We need the pole that carries the rover's wind sensor, two a year.

The sensor has a socket from below, 20.2 mm in diameter and 25 mm deep, with an M4 set screw in its side. Lower down, a clamp 36 mm high with a 20.2 mm bore holds the pole. Heights count from that clamp's middle. To stand in clean wind, the sensor's socket must be seated at least 450 mm up. The sensor weighs 0.31 kg. In a gust, wind pushes on it with up to 10 N, about 40 mm above the pole's top.

The pole should sway by no more than 5 mm, or the readings suffer. The sensor's cable runs down outside. It is out in all weathers.

Clamp and socket both ask for 20 mm, so I take stock tube of that size and only choose its wall and length.

The top end is 513 mm above the clamp's middle, which clears the 450 mm asked. Below, the tube runs 42 mm down, 24 mm past the clamp, so the clamp grips it fully and a plug can close the end. In all it is 555 mm long.

A wall of 1.2 mm is enough. The gust bends the tube at the clamp's top edge by 10 N × 535 mm = 5.35 N m, which is 17 MPa, and the top sways by about 2 mm.

The tube needs no holes: the sensor's set screw and the clamp both hold by grip, so sensor and pole can be turned to any heading. It is 6063-T6, sawn to length and anodised.

CAD program (FreeCAD, mm):

```python
"""Weather mast. Here z counts from the ground; the clamp's middle lies at z = 612."""

import FreeCAD as App
import Part
from FreeCAD import Vector

PIPE_WALL = 1.2
THIN_MAST_D = 20
THIN_MAST_LOW = 570
THIN_MAST_TOP = 1125


def make_weather_mast():
    start = Vector(0, 0, THIN_MAST_LOW)
    length = THIN_MAST_TOP - THIN_MAST_LOW
    outside = Part.makeCylinder(THIN_MAST_D / 2, length, start)
    bore = Part.makeCylinder(THIN_MAST_D / 2 - PIPE_WALL, length, start)
    return outside.cut(bore)


result = make_weather_mast()
Part.show(result)
```
